This tank holds 20 L of pesticide mix under a drone's battery. Coordinates in mm: x and y from the drone's middle, z from the ground.

- Room: y within ±168, x up to 202, z from 100 to 309, and higher beyond x = −170. Foam 8 mm thick on the tray above steadies it. A plate at x = 202 leans on the tank's end by a strip of the same foam, at z = 164 to 184. Near the room's edges, the frame's nuts and bolts reach down to z = 294.
- Two supports pass beneath at x = ±88, each 25 wide, top face at z = 120, with sides at y = ±165.
- Filling: a screw neck with a 102 mm flange and 80 mm spigot, to be welded on. It must be reachable with the battery in place; a frame rail runs at x = −170 to −150, from z = 309 up.
- Outlet at (22, −10) and empty-tank switch at (−30, −30), each with a 20 mm spigot, at the lowest point.
- Drains almost dry; easy to rinse.
- Loaded landings at 1 m/s, sunlight.
- 150 a year.

HDPE resists the chemicals and can be welded to neck and fittings. It must be a UV-stabilised grade, as plain HDPE turns brittle in sunlight. At 150 a year a rotational mould is the affordable way to a seamless hollow body; a blow mould would cost far more.

The body is 400 × 325 × 174 mm with 3 mm walls. Inside, 394 × 319 × 168 mm is 21.1 L. Rounded edges and trapped air take about 1.5; sump, spout and filler return 1.4, which leaves 21.0 L, so 20 L fits.

The supports' sides stand 330 mm apart. A rotational moulding varies by about 1%, here 3 mm, and HDPE this wide grows another 1.5 mm when 30 °C warmer, so a body 330 mm wide could jam. At 325 mm it goes in, and foam tape on the supports' sides, chosen to suit each tank, takes up the play. A tank 1% small each way holds 3% less, 0.6 L. With a body 390 mm long, such a tank would hold only 19.9 L; at 400 mm it holds 20.4 L. The extra 10 mm lie toward the filler.

The other end stands at x = 195, where it squeezes 8 mm foam on the plate by 1 mm. On a small tank it lies 2 mm further back and would not touch, so a strip 10 mm thick is asked of the plate's designer.

The sump is 142 mm long and 14 mm deep, so the last liquid gathers at outlet and switch. The supports stand 151 mm apart, and the 3 mm rounding at the sump's foot makes it 148 mm long there, which leaves 1.5 mm at each end. A sump of 148 mm would be 154 mm long there, and the tank would ride on the supports' edges, 0.4 mm too high.

A slanting spout leads under the rail to a filler at x = −275, clear of the battery. With both 10 mm nearer, the roundings between filler, spout and body would run into each other. Its round top, 136 mm across, leaves a flat wide enough for the neck's flange.

Edges of 25 mm radius help the powder coat evenly and rinse clean. A raised pad on top meets the tray's foam. There is no baffle, so slosh must be checked in flight.

The model, in CadQuery:

```python
"""Tank."""

from math import hypot, radians
import cadquery as cq

BAR_TOP = 309
TANK_L, TANK_W, TANK_BOTTOM, TANK_TOP, TANK_R, TANK_WALL = 400, 325, 120, 294, 25, 3
TANK_END = 195                              # the end that leans on the plate; the body runs from here toward the filler
DECK_PAD, SUMP, SUMP_DEPTH, TANK_EDGE, TANK_BLEND = (136, 136), (142, 256), 14, 6, 3
FILLER_X, FILLER_D, FILLER_FROM, FILLER_TOP, SPOUT, SPOUT_FOOT = -275, 136, 276, 314, (124, 116), (-132, 167)
NECK_HOLE = 80
OUTLET, LEVEL, SUMP_HOLE = (22, -10), (-30, -30), 20
FOAM_SET = 5.5


def block(x, y, z):
    return cq.Workplane("XY", origin=(x[0], y[0], z[0])).box(x[1] - x[0], y[1] - y[0], z[1] - z[0], centered=False)


def creases(part):
    """The edges at which two faces meet at an angle."""
    def turn(edge):
        normals = [face.normalAt(edge.positionAt(0.5)) for face in edge.ancestors(part, "Face").Faces()]
        return normals[0].getAngle(normals[-1])
    return [edge for edge in part.Edges() if turn(edge) > radians(3)]


def tank_form(wall):
    """The tank's outside; with a wall, the room inside it."""
    foot_x, foot_z = SPOUT_FOOT
    knee = (FILLER_FROM + FILLER_TOP) / 2
    slant = hypot(FILLER_X - foot_x, knee - foot_z) / (knee - foot_z)
    form = (
        block((TANK_END - TANK_L + wall, TANK_END - wall), (wall - TANK_W / 2, TANK_W / 2 - wall), (TANK_BOTTOM + wall, TANK_TOP - wall))
        .edges().fillet(TANK_R - wall)
    )
    for (length, width), low, high in ((DECK_PAD, TANK_TOP - 30, BAR_TOP - FOAM_SET), (SUMP, TANK_BOTTOM - SUMP_DEPTH, TANK_BOTTOM + 30)):
        form = form.union(
            block((wall - length / 2, length / 2 - wall), (wall - width / 2, width / 2 - wall), (low + wall, high - wall))
            .edges().fillet(TANK_EDGE - wall)
        )
    radii = SPOUT[0] / 2 - wall * slant, SPOUT[1] / 2 - wall
    spout = (
        cq.Workplane("XY", origin=(foot_x, 0, foot_z))
        .ellipse(*radii)
        .workplane(offset=knee - foot_z)
        .center(FILLER_X - foot_x, 0)
        .ellipse(*radii)
        .loft(ruled=True)
    )
    filler = (
        cq.Workplane("XY", origin=(FILLER_X, 0, FILLER_FROM + wall))
        .cylinder(FILLER_TOP - FILLER_FROM - 2 * wall, FILLER_D / 2 - wall, centered=(True, True, False))
        .edges("%CIRCLE").fillet(12 - wall)
    )
    form = form.union(spout).union(filler)
    return form.newObject(creases(form.val())).fillet(TANK_BLEND + wall)


neck_hole = cq.Workplane("XY", origin=(FILLER_X, 0, FILLER_TOP)).circle(NECK_HOLE / 2).extrude(-TANK_WALL)
sump_holes = (
    cq.Workplane("XY", origin=(0, 0, TANK_BOTTOM - SUMP_DEPTH))
    .pushPoints([OUTLET, LEVEL])
    .circle(SUMP_HOLE / 2)
    .extrude(TANK_WALL)
)

result = tank_form(0).cut(tank_form(TANK_WALL)).cut(neck_hole).cut(sump_holes)
```
